One sheet of the stator in a small three-phase motor that runs flooded with sea water, with its magnets turning outside.

- Windings: nine coils, one to a tooth, each 16 turns of 0.5 mm wire in two layers.
- Rotor: 12 magnets, 10 mm long, whose inner faces lie at 13.8 mm radius. Between them and the steel go 0.25 mm of epoxy on the stator, 0.1 mm on the magnets and at least 0.4 mm of water.
- Support: a tube 8 mm across with a key 1.4 mm wide and 0.7 mm high. The sheets are bonded to it.
- Peak torque: 0.235 N m. Top speed: 4,200 rev/min, so the field changes at 420 Hz.
- Cooling: water must reach the coils through the slots, past 0.35 mm of coating on each wall.
- The stack may not be longer than the magnets.

We build 5,000 stators a year.

At 420 Hz thick steel would heat up from eddy currents, so I use 0.35 mm electrical steel, M270-35A. Twenty-seven sheets make a 9.45 mm stack, just inside the magnets' length. At 135,000 a year a progressive die is the natural process. Sharp corners would chip the punches and could scrape the wire's enamel at the slot mouths, so I round them all to 0.25 mm radius. The coils leave room for that, and so does the key, since the keyway's floor lies 0.3 mm beyond it.

The sheet is 26 mm across. That leaves 0.8 mm to the magnets, of which 0.45 mm is water. Teeth are 2.6 mm wide, and the room beside them takes two layers of wire.

Neighbouring teeth are 120° apart in phase, so the yoke between them carries up to 0.58 of a tooth's flux and needs 1.5 mm. It is about 2.5 mm deep, and still 1.6 mm behind the keyway, which lies opposite a tooth and so falls at a slot. The keyway is 1.6 mm wide, for 0.1 mm of play on each side of the key.

Slot mouths are 1.8 mm wide. The wire passes through them during winding, and after coating 1.1 mm stays open for water.

The model, in build123d:

```python
"""Stator lamination."""

from build123d import *

TUBE_D = 8
KEY_W, KEY_H = 1.4, 0.7  # holds the stator against its torque
TEETH = 9
STATOR_D = 26
SHEET_T = 0.35
YOKE_R, TOOTH_W, SHOE_R, SLOT_MOUTH = 6.6, 2.6, 11.8, 1.8
STATOR_PLAY = 0.12
KEY_PLAY = 0.2
SHEET_CORNER = 0.25  # spares the die's punches and the wire's enamel
KEYWAY_R = TUBE_D / 2 + KEY_H + 0.3


def lamination_plan():
    """One stator sheet, with a tooth on +x and the keyway opposite."""
    with BuildSketch() as plan:
        Circle(STATOR_D / 2)
        Circle(SHOE_R, mode=Mode.SUBTRACT)
        with PolarLocations(STATOR_D / 2, TEETH, 180 / TEETH):
            Rectangle(4, SLOT_MOUTH, mode=Mode.SUBTRACT)
        Circle(YOKE_R)
        with PolarLocations(0, TEETH):
            Rectangle(SHOE_R + 0.5, TOOTH_W, align=(Align.MIN, Align.CENTER))
        Circle((TUBE_D + STATOR_PLAY) / 2, mode=Mode.SUBTRACT)
        Rectangle(KEYWAY_R, KEY_W + KEY_PLAY, align=(Align.MAX, Align.CENTER), mode=Mode.SUBTRACT)
    return plan.sketch


with BuildPart() as lamination:
    extrude(lamination_plan(), SHEET_T)
    fillet(lamination.edges().filter_by(Axis.Z), SHEET_CORNER)

result = lamination.part
```
